A palletising robot's wrist is kept level by a rod that pushes and pulls on a cast-iron lever, and this piece joins the two. Measured from the lever's machined face, which is 81 mm across, it enters a blind seat of 50 H6, 36 mm deep, where an M6 set screw can reach it from the side 17 mm down. On the other side it carries the rod's bearing, of 35 mm bore, between 3.5 and 28 mm above the face, with a self-locking M30 x 1.5 nut beyond and room up to 50 mm. The rod loads the middle of the bearing with up to 16 kN, in both directions, and the piece must never turn or creep out. We need 800 a year.

The load reverses, so I want no play in the lever, and a press fit gives that. The buried end is 50.09 mm, which leaves at least 0.067 mm of interference in the H6 seat. Chilled in liquid nitrogen it shrinks by about 0.1 mm, which takes up the interference, so a light press seats it if the air can get out. From under a plain round end it cannot: once past the set screw's hole, the pin would squeeze 16 mm of air into the last 0.5 mm, and at worst that pushes back with 6 kN. So the buried end has a flat 0.6 mm deep along the whole length, as a vent. That is just deeper than the 0.5 mm lead-in, so the flat opens on the end face. A groove 6.6 mm wide and 2 mm deep, centred 17 mm down, takes the set screw as a second lock.

A 58 mm collar stops the pin on the lever's face, and a 44 mm shoulder meets the bearing's inner ring. The nut has to clamp that ring, so the 35 mm seat ends at 27 mm, 1 mm short of the ring's far face, and the relief starts there. With a seat that ends at 28 mm, flush with the ring, the nut could stop on the pin and leave the ring loose. The worst bending is at the foot of the 35 mm seat: 16,000 N x 12.25 mm over 4,209 mm³ is 47 MPa, modest for 42CrMo4. The thread starts behind a 3 mm relief, outboard of the load, so it carries none of that bending.

But for the vent flat, which is milled, the piece is round throughout, so it is turned from bar in two chuckings. Only the two seats are ground, and the rest is blackened.

The part in FreeCAD (millimetres):

```python
"""Rod pin."""

import FreeCAD as App
import Part
from FreeCAD import Vector

AXIS_HEIGHT = 180
ROD_HUB_Z = 136
ROD_SEAT_D = 50
ROD_SEAT_DEPTH = 36
ROD_LOCK_DEPTH = 17
PIN_PRESS, PIN_COLLAR_D, PIN_COLLAR, PIN_SHOULDER_D, PIN_SHOULDER = 0.09, 58, 2.5, 44, 3.5
PIN_SEAT_D = 35
PIN_SEAT_TO = 27  # 1 short of the bearing's far face, so that the nut clamps the ring
PIN_THREAD = 30
PIN_RELIEF = 3
PIN_VENT = 0.6  # depth of the vent flat, just more than the lead-in
PIN_GROOVE_D, PIN_GROOVE = ROD_SEAT_D - 4, (-ROD_LOCK_DEPTH - 3.3, -ROD_LOCK_DEPTH + 3.3)
PIN_LENGTH = AXIS_HEIGHT - ROD_HUB_Z
LEAD = 0.5


def turned(points):
    """A profile of (radius, height) revolved about z."""
    corners = [Vector(r, 0, z) for r, z in points]
    face = Part.Face(Part.makePolygon(corners + corners[:1]))
    return face.revolve(Vector(0, 0, 0), Vector(0, 0, 1), 360)


def ring(bore, d, low, high):
    """A plain ring."""
    a, b = bore / 2, d / 2
    return turned([(a, low), (b, low), (b, high), (a, high)])


PIN_R = (ROD_SEAT_D + PIN_PRESS) / 2
PIN_ROOT = PIN_THREAD / 2 - 1.15
PIN_PROFILE = [(PIN_R - LEAD, LEAD - ROD_SEAT_DEPTH), (PIN_R, 2 - ROD_SEAT_DEPTH), (PIN_R, 0), (PIN_COLLAR_D / 2, 0), (PIN_COLLAR_D / 2, PIN_COLLAR),
               (PIN_SHOULDER_D / 2, PIN_COLLAR), (PIN_SHOULDER_D / 2, PIN_SHOULDER), (PIN_SEAT_D / 2, PIN_SHOULDER),
               (PIN_SEAT_D / 2, PIN_SEAT_TO - 1), (PIN_SEAT_D / 2 - 1, PIN_SEAT_TO), (PIN_THREAD / 2, PIN_SEAT_TO), (PIN_THREAD / 2, PIN_LENGTH - 1.2), (PIN_THREAD / 2 - 1.2, PIN_LENGTH)]


def solid_of(profile):
    return turned([(0, profile[0][1]), *profile, (0, profile[-1][1])])


pin = solid_of(PIN_PROFILE)
pin = pin.cut(ring(2 * PIN_ROOT, PIN_COLLAR_D, PIN_SEAT_TO, PIN_SEAT_TO + PIN_RELIEF))
pin = pin.cut(ring(PIN_GROOVE_D, PIN_COLLAR_D, *PIN_GROOVE))
vent = Part.makeBox(5, ROD_SEAT_D, ROD_SEAT_DEPTH, Vector(PIN_R - PIN_VENT, -ROD_SEAT_D / 2, -ROD_SEAT_DEPTH))
pin = pin.cut(vent)  # lets the air out of the blind seat

result = pin.removeSplitter()
Part.show(result)
```
